Datum: the lift pin's axis; x outward, y up.

- Carries a current collector's contact head and presses it up against a rail.
- Inner end: turns on a 5 mm pin, astride a block whose tongue is 12 wide. The block's stops meet the arm's edges between the pin and (20.5, −5) above, and (12, −23) below.
- Spring: 10.5 across, from (38.5, 6) on the block to a pressed-in 3 × 18 pin at (13, −37); up to 67 N.
- Outer end: the head's upright 6 mm stem at x = 127, on a 10 × 16 × 1 washer at y = 11. Under the washer two opposed keys, radius 4.7, 120° and 60° wide, reach 2.5 down; they must stop at 20° of turn each way. A cross pin through the stem sits at y = −9.6.
- Loads at the head: 100 N up or down, 50 N sideways.
- Should insulate. Indoors, 20,000 a year.

The arm must insulate, stay light at the head and carry several pivots, so it is moulded in PA6-GF30. Its fork is 12.6 mm inside and 19.5 mm outside, which leaves 0.3 mm beside the tongue. Below the pivot it drops to a heel that gives the spring about 30 mm of lever, and the spring runs between the cheeks.

From there an 11 mm wide I-section, with a 3 mm web, tapers toward the head. Sideways, 50 N × 82 mm on its two flanges gives about 32 MPa; the cheeks see about 25 MPa under 100 N vertically. Rounded walls, 5 mm inside and 10 mm on top, lead the cheeks into the beam.

The boss is 19.5 mm tall and reamed to 6.1 mm, so the head stands upright. Recesses in its top, 40° wider than the keys, limit the turn. Small spurs on the beam can guide a cable tied along it.

The model, in CadQuery:

```python
"""Arm."""

import cadquery as cq
from math import acos, atan2, cos, radians, sin, tan

DRAFT, CORE_DRAFT = 1, 0.6
SNUG = 0.1
LIFT_D = 5
TURN = 20
NOSE_W = 18
HEEL, HEEL_R = cq.Vector(13, -37), 4.5
EYE_R, KNEE, THROAT = 9, cq.Vector(20.5, -5), cq.Vector(12, -23)
CROOK, ELBOW = cq.Vector(43.5, -14.5), cq.Vector(19, -41)
FORK_W, FORK_GAP, HEEL_W, BEAM_W = 19.5, 12.6, 16.5, 11
FORK_R, ROOT_R, CROOK_R = 5, 2.5, 10  # carry the cheeks into the beam: round the spring, on the flanks and on top
RING_D, RING_H = 13, 0.5
ARM_WALL, EDGE_R = 3, 0.8
NECK_TOP, NECK_UNDER = cq.Vector(110.5, 6.5), cq.Vector(111, -7)
TOP_SPUR, UNDER_SPURS = (75.5, -4), [(82.5, -17.5), (90, -14.7)]
REACH, BOSS_TOP, BOSS_H = 127, 11, 19.5
BOSS_D, FLANGE_D, FLANGE_H = 12, 16, 3.5
ANCHOR_D, ANCHOR_L = 3, NOSE_W
STEM_D = 6
KEY_R, KEY_H, KEY_ANGLES = 4.7, 2.5, (120, 60)  # unequal, so that the head seats one way round only


def tangent(point, radius, side, centre=cq.Vector(0, 0, 0)):
    """Where a line from the point touches the circle."""
    way = point - centre
    angle = atan2(way.y, way.x) + side * acos(radius / way.Length)
    return centre + cq.Vector(radius * cos(angle), radius * sin(angle))


def outline(*points):
    """A sketch polygon through points given anticlockwise."""
    return cq.Sketch().polygon([*points, points[0]])


def span(x0, x1, y0, y1):
    return outline((x0, y0), (x1, y0), (x1, y1), (x0, y1))


def level(y, x=0):
    """A level workplane in a piece that is drawn from the side; its normal points up."""
    return cq.Workplane(cq.Plane(origin=(x, y, 0), xDir=(1, 0, 0), normal=(0, 1, 0)))


def sectors(radius, wider=0):
    """The two keys' opposed sectors along x, joined by a hub inside the stem."""
    sketch = cq.Sketch()
    for angle, way in zip(KEY_ANGLES, (2 * radius, -2 * radius)):
        turns = [radians(side * (angle + wider) / 2) for side in (-1, 0, 1)]
        sketch = sketch.polygon([(0, 0), *[(way * cos(t), way * sin(t)) for t in turns], (0, 0)])
    return sketch.circle(STEM_D / 3).circle(radius, mode="i").clean()


def fork_hollow():
    """The room between the arm's cheeks, for the block's tongue and the spring"""
    way, back = CROOK - ELBOW, cq.Vector(-1.5, 0)
    low, high = ELBOW + back - way * 0.1, CROOK + back + way * 0.1
    side = (
        cq.Workplane()
        .placeSketch(outline((-20, low.y - 1), low, high, (high.x, 12), (-20, 13)))
        .extrude(FORK_W, both=True)
    )
    hollow = (
        cq.Workplane("YZ", origin=(-2 * EYE_R, 0, 0))
        .rect(100, FORK_GAP + 4 * EYE_R * tan(radians(CORE_DRAFT)))
        .extrude(80, taper=CORE_DRAFT)
        .intersect(side)
        .faces(cq.selectors.NearestToPointSelector(((low + high) * 0.5).toTuple()))
        .edges("not |Z")
        .fillet(FORK_R)
    )
    core = (  # cores the elbow
        cq.Workplane("YZ", origin=(ELBOW.x, 0, 0))
        .placeSketch(
            span(-37.8, -26, -2.8, 2.8),
            span(-33.2, -26.3, -2.6, 2.6).moved(cq.Location((0, 0, 12.5))),
        )
        .loft()
    )
    return hollow.union(core)


def boss_hollow():
    """The core of the stem's bore, and the recesses in which the head's keys turn"""
    bore = cq.Solid.makeCone(
        STEM_D / 2 - 0.3, STEM_D / 2 - 0.1, BOSS_H,
        cq.Vector(REACH, BOSS_TOP - BOSS_H, 0), cq.Vector(0, 1, 0),
    )
    return (
        level(BOSS_TOP, REACH)
        .placeSketch(sectors(KEY_R + 0.4, 2 * TURN))
        .extrude(-KEY_H - 0.3)
        .union(bore)
    )


def moulded_arm():
    under = BOSS_TOP - BOSS_H
    crease, flange = (CROOK + ELBOW) * 0.5, cq.Vector(0, ARM_WALL + 0.2)

    beam = (
        outline(ELBOW - cq.Vector(2, 0), ELBOW, NECK_UNDER, (REACH - 7, under + 0.2), (REACH - 2, under + 0.2),
                (REACH - 2, BOSS_TOP - 0.3), (REACH - 7, BOSS_TOP - 0.3), NECK_TOP, CROOK,
                CROOK + (KNEE - CROOK) * 0.2)
        .vertices(cq.selectors.NearestToPointSelector(CROOK.toTuple()))
        .fillet(CROOK_R)
    )
    arm = cq.Workplane().placeSketch(beam).extrude(BEAM_W / 2 + ROOT_R, taper=DRAFT)

    flank = (  # leaves a fillet against the cheek
        cq.Workplane(cq.Plane(origin=ELBOW, xDir=(0, 0, 1), normal=CROOK - ELBOW))
        .placeSketch(span(BEAM_W / 2, FORK_W, -0.2, REACH).vertices().fillet(ROOT_R))
        .extrude(REACH, both=True)
    )
    arm = arm.cut(flank)

    # leaves an I-section
    depth = (BEAM_W - ARM_WALL) / 2
    corners = [
        ELBOW + cq.Vector(9.5, 6.7),
        NECK_UNDER + flange,
        cq.Vector(REACH - 6.5, under + ARM_WALL),
        cq.Vector(REACH - 6.5, BOSS_TOP - FLANGE_H - 0.2),
        NECK_TOP - flange,
        CROOK + cq.Vector(1, 0.3) - flange,
    ]
    mouth = cq.Wire.makePolygon([p + cq.Vector(0, 0, BEAM_W / 2) for p in corners], close=True)
    mouth = mouth.fillet2D(2, [min(mouth.Vertices(), key=lambda v: v.X)])
    floor = mouth.offset2D(-depth * tan(radians(3)), "intersection")[0].moved(cq.Location((0, 0, -depth)))
    arm = (
        arm.cut(cq.Workplane(obj=cq.Solid.makeLoft([mouth, floor])))
        .edges()
        .filter(lambda e: abs(e.Center().z - ARM_WALL / 2) < 0.1)
        .fillet(EDGE_R)
    )

    cheek = (
        outline(tangent(THROAT, EYE_R, -1), THROAT, (16, -26), crease, CROOK, KNEE, tangent(KNEE, EYE_R, 1))
        .circle(EYE_R)
        .clean()
    )
    arm = (
        arm.union(cq.Workplane().placeSketch(cheek).extrude(FORK_W / 2, taper=DRAFT))
        .edges(">Z")
        .fillet(EDGE_R)
    )

    heel = (  # heel for the spring's lower pin
        outline(THROAT, tangent(THROAT, HEEL_R, 1, HEEL), HEEL - cq.Vector(0, HEEL_R), ELBOW, crease)
        .push([(HEEL.x, HEEL.y)])
        .circle(HEEL_R)
        .clean()
    )
    arm = arm.union(cq.Workplane().placeSketch(heel).extrude(ANCHOR_L / 2, taper=DRAFT))

    relief = (  # leaves a ridge along the spring and round its pin
        cq.Workplane(origin=(0, 0, HEEL_W / 2))
        .placeSketch(outline(HEEL + cq.Vector(HEEL_R, -HEEL_R), (crease.x + 1, ELBOW.y), crease + cq.Vector(1, 0),
                             (21, crease.y), HEEL + cq.Vector(HEEL_R, 3)))
        .extrude(ARM_WALL)
    )
    arm = arm.cut(relief)

    ring = cq.Workplane().circle(RING_D / 2).extrude(FORK_W / 2 + RING_H, taper=DRAFT)
    arm = arm.union(ring)

    # guide spurs, for a cable that is tied along the arm
    top_spur = cq.Sketch().push([TOP_SPUR]).trapezoid(1.6, 6, 86)
    under_spurs = cq.Sketch().push(UNDER_SPURS).trapezoid(3.5, 4, 75, angle=200)
    for spurs in (top_spur, under_spurs):
        arm = arm.union(cq.Workplane().placeSketch(spurs).extrude(ARM_WALL, taper=DRAFT))

    arm = arm.mirror("XY", union=True)

    arm = arm.union(level(under, REACH).circle(BOSS_D / 2).extrude(BOSS_H))
    for y in (under, BOSS_TOP - FLANGE_H):
        arm = arm.union(level(y, REACH).circle(FLANGE_D / 2).extrude(FLANGE_H))

    return (
        arm.cut(fork_hollow())
        .cut(boss_hollow())
        .cut(cq.Workplane().circle((LIFT_D + SNUG) / 2).extrude(FORK_W, both=True))
        .cut(cq.Workplane(origin=(HEEL.x, HEEL.y, 0)).circle(ANCHOR_D / 2).extrude(FORK_W, both=True))
    )


# reamed parallel, so that the head stands upright
result = moulded_arm().cut(level(BOSS_TOP, REACH).circle((STEM_D + SNUG) / 2).extrude(-BOSS_H))
```
